Inside the neck of a water valve, line pressure lifts the stem against the end of a fixed brass tube. This part goes between the two, so that the stem still turns easily by hand.

- Stem collar: 12.7 mm diameter, pushing up with 322 N at 41 bar.
- Stem above the collar: 10 mm diameter for 1 mm, then tapering to 9 mm.
- Fixed tube: flat end, 12.8 mm outside, 10.6 mm inside at its edge.
- Gap between collar and tube with the stem at its lowest: 1.15 mm. At least 0.1 mm of it must stay free.
- It is lowered in on the stem through a threaded neck with a 13 mm core.
- Motion: quarter turns, in drinking water up to 80 °C.
- 60,000 a year.

Brass on brass under 322 N would drag, so this is a plain PTFE ring: low friction, and at home in hot drinking water.

It is 12.8 mm outside, which passes the 13 mm core with 0.1 mm a side and covers the whole collar. The 10.2 mm bore is centred by the 10 mm step of the stem. A thickness of 1.0 mm leaves 0.15 mm of the gap as end play, so the stem is never clamped.

The loaded face runs from 10.6 to 12.7 mm diameter, or 38.4 mm², which gives 322 / 38.4 = 8.4 MPa. The ring is turned on the end of a PTFE tube and parted off. Both faces are flat and alike, so it cannot be fitted the wrong way up.

The part in FreeCAD (millimetres):

```python
"""Thrust washer."""

import FreeCAD as App
import Part
from FreeCAD import Vector

EXT_BORE = 10.2
RING_D = 12.8
THRUST_T = 1.0

ring = Part.makeCylinder(RING_D / 2, THRUST_T)
bore = Part.makeCylinder(EXT_BORE / 2, THRUST_T)

result = ring.cut(bore)
Part.show(result)
```
